Three loose blades cut the grass under a robot mower's disc, which turns at 3,000 rpm and can run either way; with one set per machine that is 180,000 a year, and owners buy more as spares. Each swings on a 5.5 mm pin, 84 mm from the disc's axis, in a gap 1.2 mm high between the disc and the pin's head. The cut must be at least 190 mm wide, a guard stands at 119 mm radius, and a blade that hits a stone must be able to fold back under the disc, whose fixing screws reach out to 19 mm radius. It works in wet grass and sand.

A spare part that wears should be cheap, thin and hard. I stamp it from 0.61 mm stainless 420, which can be hardened (to about 52 HRC) and doesn't rust away in wet grass.

It is 35 mm long with the hole 9 mm from the heel, so the tip reaches 84 + 26 = 110 mm: a 220 mm cut, with about 9 mm left to the guard. Folded right back, the tip lies at 58 mm radius, clear of the disc's screws.

It weighs 2.6 g and at speed pulls with 24 N. On the hole's edge that is 24 / (5.5 × 0.61) = 7 MPa, so strength doesn't ask for more thickness. The hole is 5.8 mm, which leaves 0.3 mm of play on the pin, and the 1.2 mm gap leaves 0.6 mm above the blade for sand to pass. Both long edges are ground at 20°, so the blade cuts in either direction of turning.

The part in CadQuery (millimetres):

```python
"""Blade. About its pivot; both long edges are ground."""

import math
import cadquery as cq

BLADE_L = 35
BLADE_W = 18
BLADE_T = 0.61
BLADE_HEEL = 9
BLADE_BEVEL = 20
PIVOT_D = 5.5

half, bevel = BLADE_W / 2, BLADE_T / math.tan(math.radians(BLADE_BEVEL))
blade = (
    cq.Workplane("YZ")
    .workplane(offset=-BLADE_HEEL)
    .polyline([(-half, 0), (half, 0), (half - bevel, BLADE_T), (bevel - half, BLADE_T)])
    .close()
    .extrude(BLADE_L)
)
pivot = cq.Workplane("XY").circle(PIVOT_D / 2 + 0.15).extrude(BLADE_T, both=True)

result = blade.cut(pivot)
```
